- Guards the long upper edge of a cargo case against knocks; two sit on each case, 330 mm to either side of its middle.
- The case's roof is 0.38 mm aluminium. It turns down at the edge round an outside radius of 18.4 mm, and its lip runs 42 mm down from the top over the side wall.
- The case slides lengthwise past a sloping frame member, which leaves 4.6 mm free over the rounded edge.
- The roof and lip must not be pierced here, so that the case stays dry.
- Handled by loading crews outdoors.
- An aircraft has two cases: 160 a year.

Sheet of 0.38 mm dents at the first knock on its edge, and the frame member limits what can go over it to 4.6 mm. A strap 2.95 mm thick uses most of that and still leaves 1.6 mm for the case to slide past.

The strap is an angle, 26 mm wide along the case. It wraps the rounded edge with 0.05 mm of clearance, covers the lip's full 42 mm down the side and reaches as far inward over the roof. That spreads a blow over both faces and gives a large area for elastic adhesive, so the roof needs no holes.

PA12 is tough and gives a little when hit. Printed from powder, it takes the exact curve of the edge without a tool. Paint protects it from sunlight.

The part in CadQuery (millimetres):

```python
"""Edge strap. x and z run from the middle of the case, z up and x toward the guarded edge; y runs along the case from the strap's own middle."""

import cadquery as cq

CASE_W = 338
CASE_H = 396
FRAME_WALL = 1.8
CHANNEL_T = 0.38
CHANNEL_R = 18
CHANNEL_LIP = 42

SHEET_X = CASE_W / 2 - FRAME_WALL - 0.04
SHEET_Z = CASE_H / 2 - FRAME_WALL - 0.04

x = SHEET_X + 3
z = SHEET_Z + 3
t = 2.95
inner = CHANNEL_R + CHANNEL_T + 0.05
outer = inner + t
end_x = SHEET_X - CHANNEL_LIP
end_z = z - (CHANNEL_LIP + 3)

result = (
    cq.Workplane("XZ")
    .moveTo(x, end_z)
    .lineTo(x, z - outer)
    .tangentArcPoint((x - outer, z), relative=False)
    .lineTo(end_x, z)
    .lineTo(end_x, z - t)
    .lineTo(x - outer, z - t)
    .tangentArcPoint((x - t, z - outer), relative=False)
    .lineTo(x - t, end_z)
    .close()
    .extrude(13, both=True)
)
```
